In the last gear stage of a robot's wrist, this wheel takes the drive from a 40-tooth pinion of module 2, whose axis is 120 mm away, halves its speed and turns a reducer's input shaft, at up to 830 rpm and 120 Nm. Heights are from the input shaft's shoulder: the shaft is Ø20 and 20 mm long above it, with a round-ended key 6 mm wide and 18 mm long that stands 2.5 mm proud, the pinion's teeth reach from 5 to 20 mm, the reducer's fixed rim rises to 3.5 mm outside Ø169, and the casing leaves Ø175 and 22 mm of height. The 500 made a year run in grease, must not shift on the shaft when the drive reverses, and come from a shop that cannot finish hardened teeth.

Half speed against 40 teeth means 80, and module 2 then fits the 120 mm between axes. The tip diameter is 164 mm, which leaves 5.5 mm to the casing.

The teeth are 14 mm wide, from 6 to 20 mm above the shoulder, all within the pinion's width. A Ø40 hub fills the 6 mm below and keeps them 2.5 mm above the reducer's rim.

At 120 Nm the tooth force is 120 / 0.08 = 1,500 N, and the root stress about 120 MPa, low for case-hardened 16MnCr5. The disc is left solid.

The bore is 0.03 mm under the shaft and has a keyway. The press fit alone is not enough to carry the torque: it bears with about 120 MPa on 1,080 mm², which at a friction of 0.1 grips with 130 Nm, but 0.01 mm less press, which the tolerances of bore and shaft can cost, leaves under 90 Nm, and the wheel could shift at reversals. It must therefore be pressed on with a high-strength retaining compound, which at a cautious 10 MPa on the same area adds 108 Nm. The key is a safeguard only: alone, it would take 12,000 N on 12 x 2.5 mm of flank, or 400 MPa, where 150 MPa is usual.

The blank is turned, hobbed and broached, then case-hardened. Hardening can move the bore by as much as the press fit, so the bore is turned 0.2 mm small, and ground to Ø19.97 after hardening, before the teeth are honed. The hob leaves 0.025 mm on each flank for an outside gear finisher to hone off.

CAD program (CadQuery, mm):

```python
"""Flange wheel."""

import math
import cadquery as cq

KEY_WIDTH = 6
KEY_PROUD = 2.8

PRESSURE_ANGLE = 20
BACKLASH = 0.08
PRESS = 0.03


def cos(degrees):
    return math.cos(math.radians(degrees))


def flank(module, teeth, radius, backlash=BACKLASH):
    """Half the angle that an involute tooth fills at this radius, in radians."""
    pitch = module * teeth / 2
    involute = lambda a: math.tan(a) - a
    return (math.pi * module / 2 - backlash) / 2 / pitch + involute(math.radians(PRESSURE_ANGLE)) - involute(math.acos(min(pitch * cos(PRESSURE_ANGLE) / radius, 1)))


def toothed(module, teeth, z0):
    """The closed outline of a gear, on a workplane at height z0."""
    pitch = module * teeth / 2
    side = [(r, flank(module, teeth, r)) for r in (pitch - 1.25 * module, pitch - 0.1 * module, pitch + module)]
    sketch = cq.Workplane("XY", origin=(0, 0, z0))
    for k in range(teeth):
        middle = 2 * math.pi * k / teeth
        rising = [(r * math.cos(middle - a), r * math.sin(middle - a)) for r, a in side]
        falling = [(r * math.cos(middle + a), r * math.sin(middle + a)) for r, a in reversed(side)]
        sketch = sketch.lineTo(*rising[0]) if k else sketch.moveTo(*rising[0])
        sketch = sketch.threePointArc(*rising[1:]).lineTo(*falling[0]).threePointArc(*falling[1:])
    return sketch.close()


WRIST_MODULE = 2
FLANGE_TEETH = 80
J6_D = 20
HUB_D = 40
Z0, Z1 = 6, 20
CHAMFER = 0.5

hub = cq.Workplane("XY").circle(HUB_D / 2).extrude(Z0)
bore = cq.Workplane("XY").circle((J6_D - PRESS) / 2).extrude(Z1)
keyway = cq.Workplane("XY").box(J6_D / 2 + KEY_PROUD, KEY_WIDTH, Z1, centered=(False, True, False))

result = (
    toothed(WRIST_MODULE, FLANGE_TEETH, Z0)
    .extrude(Z1 - Z0)
    .union(hub)
    .cut(bore)
    .faces("<Z")
    .edges()
    .chamfer(CHAMFER)
    .faces(">Z")
    .edges(cq.selectors.RadiusNthSelector(0))
    .chamfer(CHAMFER)
    .cut(keyway)
)
```
